All connections of a wafer aligner enter through the top of its column. This part closes that top and carries them. It is visible, stands in a clean room, and must be bonded to earth.

Datum: middle of the column, x toward its back; mm.
- Column: 60 × 115 (y), with M3 threads at x −20.5 and 22, y ±51. They sit in flanges 12 wide, folded inward under the plate along both sides; what hangs below the plate must stay within y ±45.5.
- Power receptacle: Ø32 body, 38 square flange below, screws 29.4 apart both ways.
- Two 25-way D-sub connectors: posts 47.04 apart; plug hoods 18 thick.
- Vacuum union: Ø12 thread, 17 hexagon above.
- Snap-in battery socket: opening 12 × 20, for thin sheet.
- One M4 earth stud.
- Connector positions are free between those flanges, but every plug must go on with its neighbours fitted.
- Load: plugging by hand. 300 a year.

Six openings of different shapes in a flat lid suit the laser: 1 mm stainless 304, cut in one pass, tumbled and polished. The thin sheet also suits the snap-in socket.

The layout follows the plugs. The D-subs lie across the column at y −38.5 and −18.5; 20 mm of pitch leaves 2 mm between hoods of 18 mm. The vacuum union is another 20 mm along, at (18.5, 1.5), where its hexagon's corners just miss the nearer hood.

The round receptacle takes the other end, at (−7, 26). Off the middle, its 38 mm flange leaves a strip toward the back for the battery socket at (21, 29), with 3 mm between flange and opening. The earth stud sits in the space left at (−16, −2.5).

Holes for the column screws are 3.4 mm. The plate is 61 mm deep, 0.5 mm over the column at front and back, so it covers the folded edges.

The model, in FreeCAD:

```python
"""Top plate."""

import math
import FreeCAD as App
import Part
from FreeCAD import Vector

CLEAR = {2: 2.4, 2.5: 2.9, 3: 3.4, 4: 4.5}
SHEET = 1


def grid(xs, ys):
    return [(x, y) for x in xs for y in ys]


def both(size):
    return (-size, size)


def shifted(points, dx, dy=0):
    return [(x + dx, y + dy) for x, y in points]


HALF_WIDTH = 57.5
COLUMN_FRONT, COLUMN_BACK = 184, 244
COLUMN_HALF = (COLUMN_BACK - COLUMN_FRONT) / 2
FLANGE_SCREW_Y = 51
TOP_SCREWS = grid((-20.5, 22), both(FLANGE_SCREW_Y))
BOND_AT = (-16, -2.5)
RECEPTACLE_AT = (-7, 26)
RECEPTACLE_D = 32
RECEPTACLE_SCREWS = grid(both(14.7), both(14.7))
DSUB_Y = (-38.5, -18.5)
DSUB_POSTS = both(23.52)
DSUB_CUT = (42.4, 11.2)
INLET_AT = (18.5, 1.5)
INLET_D = 12
BATTERY_AT, BATTERY_CUT = (21, 29), (12, 20)


def pierce(spots, d, depth=SHEET):
    return [Part.makeCylinder(d / 2, depth, Vector(x, y, 0)) for x, y in spots]


def slab(points, radius=0):
    """A polygon with rounded corners, as thick as the sheet."""
    corners = [Vector(x, y, 0) for x, y in points]
    solid = Part.Face(Part.makePolygon(corners + corners[:1])).extrude(Vector(0, 0, SHEET))
    if radius:
        upright = [e for e in solid.Edges if e.BoundBox.ZLength > SHEET / 2]
        solid = solid.makeFillet(radius, upright)
    return solid


def panel(xs, ys, radius=0):
    return slab([(xs[0], ys[0]), (xs[1], ys[0]), (xs[1], ys[1]), (xs[0], ys[1])], radius)


def d_shape(length, width, radius):
    lean = width * math.tan(math.radians(10))
    return slab([(-length / 2, -width / 2), (length / 2, -width / 2), (length / 2 - lean, width / 2), (-length / 2 + lean, width / 2)], radius)


plate = panel(both(COLUMN_HALF + 0.5), both(HALF_WIDTH), 1)
cuts = pierce(TOP_SCREWS + shifted(RECEPTACLE_SCREWS, *RECEPTACLE_AT), CLEAR[3])
cuts += pierce(grid(DSUB_POSTS, DSUB_Y), 3.1)
cuts += pierce([RECEPTACLE_AT], RECEPTACLE_D + 0.5)
cuts += pierce([INLET_AT], INLET_D + 0.3)
cuts += pierce([BOND_AT], 4)
for y in DSUB_Y:
    cuts.append(d_shape(*DSUB_CUT, 3).translated(Vector(0, y, 0)))
cuts.append(panel(both(BATTERY_CUT[0] / 2), both(BATTERY_CUT[1] / 2)).translated(Vector(*BATTERY_AT, 0)))

result = plate.cut(cuts)
Part.show(result)
```
